- Finger grip for a plug's jack screw, turned by hand in a crowded server panel.
- Sits on a steel screw: shank 2.8 diameter, drawn plain, with a head 4 across and 1.2 thick at its end. The end is 9 behind the knob's front face.
- The front face stops on a soft plastic hood, round a 3.3 bore.
- A cable tail of 13.5 diameter runs parallel, its axis 12.5 from the screw's. The hood's outer edge is 4.75 from the screw's axis, and the knob shouldn't pass it.
- Must not slip round or come off when pulled back with 40 N.
- Two to a plug, so 20,000 a year.

The cable tail is too near for a finger to get in between, so the knob is held from above and below. I keep it slim: 6.6 mm at the front and 7.2 mm at the rear. That leaves at least 2.1 mm to the tail and stays inside the hood's edge.

It is rigid PVC, moulded directly on the screw. The melt closes round the head, which takes the pull. On a plain shank nothing but friction would carry the turning force, and the knob could slip round. So I ask the screw's designer for a straight knurl, rolled on the shank, and the knob is drawn round it: 18 teeth, 3 mm over the crests and 0.2 mm deep, 5 mm long and starting 1.5 mm behind the knob's front face. The shank stays plain in front of it, where the mould closes on it. A hard turn by finger, taken as 0.3 N·m, presses on the teeth with 300 / (1.4 x 18 x 0.2 x 5) = 12 MPa, and rigid PVC yields near 50. The head's shoulder is π/4 x (4² - 2.8²) = 6.4 mm², so 40 N presses on it with about 6 MPa.

The length is 10.5 mm, which covers the end of the screw by 1.5 mm. Twenty-two flutes, 0.35 mm deep, give grip. They run lengthwise, and the whole knob widens toward the rear, so it draws off along the screw without slides. The flat front face bears on the hood round the bore.

The part in CadQuery (millimetres):

```python
"""Knob, where it sits on its screw: z = 0 is the screw's tip, and the knob's front face is at z = 35, with its rear toward +z."""

import math

import cadquery as cq

HOOD_L = 31
THREAD_D = 2.85
THREAD_L = 7.5
TIP_OUT = 3.5
NECK_D, NECK_Z, SHANK_D, STEM_L, STEM_HEAD = 2.2, 20, 2.8, 44, (4, 1.2)
FLOAT_IN = 0.5
KNOB_D, KNOB_ROOT_D, KNOB_L, FLUTES, FLUTE_DEPTH = 7.2, 6.6, 10.5, 22, 0.35
KNOB_Z = TIP_OUT + HOOD_L + FLOAT_IN
KNURL_Z, KNURL_L, KNURL_D, KNURL_TEETH, KNURL_DEPTH = KNOB_Z + 1.5, 5, 3, 18, 0.2  # rolled on the screw's shank; the melt fills it


def stem_outline(thread_d, neck_d):
    """Half section of a thumbscrew, from its tip at z = 0."""
    head_r, head_z = STEM_HEAD[0] / 2, STEM_L - STEM_HEAD[1]
    return [(0, 0), (thread_d / 2 - 0.3, 0), (thread_d / 2, 0.5), (thread_d / 2, THREAD_L), (neck_d / 2, THREAD_L), (neck_d / 2, NECK_Z),
            (SHANK_D / 2, NECK_Z + 0.5), (SHANK_D / 2, head_z), (head_r, head_z), (head_r, STEM_L - 0.3), (head_r - 0.3, STEM_L), (0, STEM_L)]


def knurl_outline():
    """Crests and roots in turn."""
    points = []
    for k in range(2 * KNURL_TEETH):
        r = KNURL_D / 2 - KNURL_DEPTH * (k % 2)
        a = math.radians(180 * k / KNURL_TEETH)
        points.append((r * math.cos(a), r * math.sin(a)))
    return points


def make_thumbscrew():
    """The stem, with a length of its plain shank replaced by the knurl."""
    stem = cq.Workplane("XZ").polyline(stem_outline(THREAD_D, NECK_D)).close().revolve(360, (0, 0, 0), (0, 1, 0))
    plain = cq.Workplane("XY", origin=(0, 0, KNURL_Z)).circle(KNURL_D / 2).extrude(KNURL_L)
    knurl = cq.Workplane("XY", origin=(0, 0, KNURL_Z)).polyline(knurl_outline()).close().extrude(KNURL_L)
    return stem.cut(plain).union(knurl)


def fluted_outline(d):
    points = []
    for k in range(3 * FLUTES):
        r = d / 2 - FLUTE_DEPTH * (k % 3 == 0)
        a = math.radians(120 * k / FLUTES)
        points.append((r * math.cos(a), r * math.sin(a)))
    return points


knob = (
    cq.Workplane("XY", origin=(0, 0, KNOB_Z))
    .polyline(fluted_outline(KNOB_ROOT_D)).close()
    .workplane(offset=KNOB_L)
    .polyline(fluted_outline(KNOB_D)).close()
    .loft(ruled=True)
    .cut(make_thumbscrew())
)

result = knob
```
